Each free wheel of a cutting carriage turns on a fixed stub, and that stub is your part. It sits in a steel block with a reamed 10 mm bore, 24 mm deep. All distances run outwards from the block's face.

The wheel holds two 608 bearings side by side, each 8 mm bore and 7 mm wide, with inner rings 12.5 mm across. The first ring starts at 2.2 mm. The wheel's load acts at 14.2 mm. At worst, the whole loaded machine rests on this one wheel: 200 N. Both inner rings must be clamped, and the wheel must come off from outside without disturbing the stub. A sheet at 20 mm limits the length, including whatever holds the bearings. Dust and oil are everywhere. We need 800 a year.

A cantilevered stub with three diameters meets this. It is turned from quenched and tempered 42CrMo4, so it needs no hardening afterwards.

The inner end is 10.03 mm across and 18 mm long, pressed into the 10 mm bore for good. A 12 mm collar, 2.2 mm long, sets the first bearing's place. It is smaller than the 12.5 mm ring, so it touches nothing that turns.

The journal is 7.995 mm, a push fit, so the wheel comes off by hand. It is 13.8 mm long under 14 mm of bearings, so a washer on its end presses on the rings and not on the pin. An M4 thread, 8 mm deep, takes the screw.

The weakest place is the journal's root, 12 mm inside the load. There, 200 × 12 = 2,400 N mm on an 8 mm section gives 48 MPa.

The part in FreeCAD (millimetres):

```python
"""Idler pin."""

import FreeCAD as App
import Part
from FreeCAD import Vector

LEAD = 0.5  # lead-in chamfer
PRESS = 0.03  # goes onto a shaft that is pressed in
PUSH = 0.005  # h6, under an inner ring that stands still
END_PLAY = 0.2
PITCH = {3: 0.5, 4: 0.7, 5: 0.8, 6: 1}
TAP_DRILL = {3: 2.5, 4: 3.3, 5: 4.2, 6: 5}
B608_BORE, B608_WIDTH = 8, 7
Z = Vector(0, 0, 1)
GAUGE = 152.4
RIM_INNER = 4
IDLER_W = 9
IDLER_L = 18
IDLER_LIP_T = 1
IDLER_X = GAUGE / 2 - RIM_INNER + IDLER_W - IDLER_L
KNUCKLE_X = 62
PIN_SEAT, PIN_SEAT_L, PIN_COLLAR = 10, 18, 12


def tapped(at, along, m, thread):
    """A blind hole is drilled three pitches past its thread."""
    depth, mouth = thread + 3 * PITCH[m], m + 0.6
    return [
        Part.makeCylinder(TAP_DRILL[m] / 2, depth, at, along),
        Part.makeCylinder(m / 2, thread, at, along),
        Part.makeCone(mouth / 2, m / 2, (mouth - m) / 2, at, along),
    ]


def drill(part, holes):
    """Cuts the holes in the part."""
    for hole in holes:
        for tool in hole:
            part = part.cut(tool)
    return part.removeSplitter()


def stepped(steps, start=0, lead=LEAD):
    """Half section of a turned piece along Z, from steps of (diameter, length), with its ends chamfered."""
    corners, z = [], start
    for d, length in steps:
        corners += [(d / 2, z), (d / 2, z + length)]
        z += length
    first, last = corners[0][0], corners[-1][0]
    outside = [(first - lead, start), (first, start + lead), *corners[1:-1], (last, z - lead), (last - lead, z)]
    inside = [(0, z), (0, start)]
    points = [Vector(x, 0, height) for x, height in outside + inside]
    return Part.Face(Part.makePolygon(points + points[:1]))


PIN_COLLAR_L, PIN_JOURNAL_L = IDLER_X + IDLER_LIP_T - KNUCKLE_X, 2 * B608_WIDTH - END_PLAY
PIN_HOLE = tapped(Vector(0, 0, PIN_COLLAR_L + PIN_JOURNAL_L), -Z, 4, 8)

section = stepped([(PIN_SEAT + PRESS, PIN_SEAT_L), (PIN_COLLAR, PIN_COLLAR_L), (B608_BORE - PUSH, PIN_JOURNAL_L)], -PIN_SEAT_L)
pin = section.revolve(Vector(0, 0, 0), Z, 360)
pin = drill(pin, [PIN_HOLE])

result = pin
Part.show(result)
```
